An idler pulley, 28 mm wide, hangs in a fork whose inner faces are 32 mm apart. In each of its ends sits a 6001 bearing (12 mm bore, 8 mm wide), flush with the pulley's face. A fixed pin of 9.98 mm runs through everything. We need the part that fills the space between pin and bearing, one per side, 1,600 a year.

It must stay in its bearing while the fitter lines up the idler and pushes the pin through. It must keep the turning pulley off the fork, with 0.1 to 0.2 mm of play per side. The inner ring ends at about 16.8 mm diameter and is all that may be touched. Between the inner rings lies a loose tube, 12 mm long with a 12.1 mm bore, which must not drop out of line either. Load per side is 1,480 N, steady in direction; the part does not turn.

Pin and bearing leave only 1 mm of wall, so this is steel: 11SMnPb30, with spigot, shoulder and bore turned in one chucking so that they are concentric. The load is mild, 1,480 N over 10 x 8 mm, or 18.5 N/mm².

The spigot is 11.98 mm, a sliding fit in the bearing. It is 11 mm long, 3 mm more than the bearing, and that extra reaches into the loose tube. With one bush in from each side, the tube stays centred and the pin passes straight through.

The collar is 16 mm in diameter, inside the inner ring's edge, so it never rubs on the seal. There are 2 mm between pulley and fork; a collar of 1.85 mm leaves 0.15 mm of play per side. It is faced to thickness afterwards in a collet.

The model, in FreeCAD:

```python
"""Idler bush. Stays in its bearing while the pin goes through; the collar, from z = 0 up, keeps the idler off the fork."""

import FreeCAD as App
import Part
from FreeCAD import Vector

LEAD_IN = 0.3
IDLER_BEARING = (12, 28, 8)  # 6001-2RS, C3 as its outer ring is pressed into the pulley; lasts 16,000 km of belt travel at 1,000 N, its load without drive pull
IDLER_FACE = 28
EYE_D = 10  # H7, in the fork and the bushes
BUSH_D = IDLER_BEARING[0] - 0.02
SLEEVE_D = 16
BUSH_L = 11
FORK_GAP = 32
IDLER_PLAY = 0.15
COLLAR_T = (FORK_GAP - IDLER_FACE) / 2 - IDLER_PLAY

bottom = Vector(0, 0, -BUSH_L)
bush = Part.makeCylinder(SLEEVE_D / 2, COLLAR_T)
bush = bush.fuse(Part.makeCylinder(BUSH_D / 2, BUSH_L, bottom))
bush = bush.cut(Part.makeCylinder(EYE_D / 2, BUSH_L + COLLAR_T, bottom)).removeSplitter()
ends = [e for e in bush.Edges
        if min(abs(e.CenterOfMass.z + BUSH_L), abs(e.CenterOfMass.z - COLLAR_T)) < 1e-4]
bush = bush.makeChamfer(LEAD_IN, ends)

result = bush
Part.show(result)
```
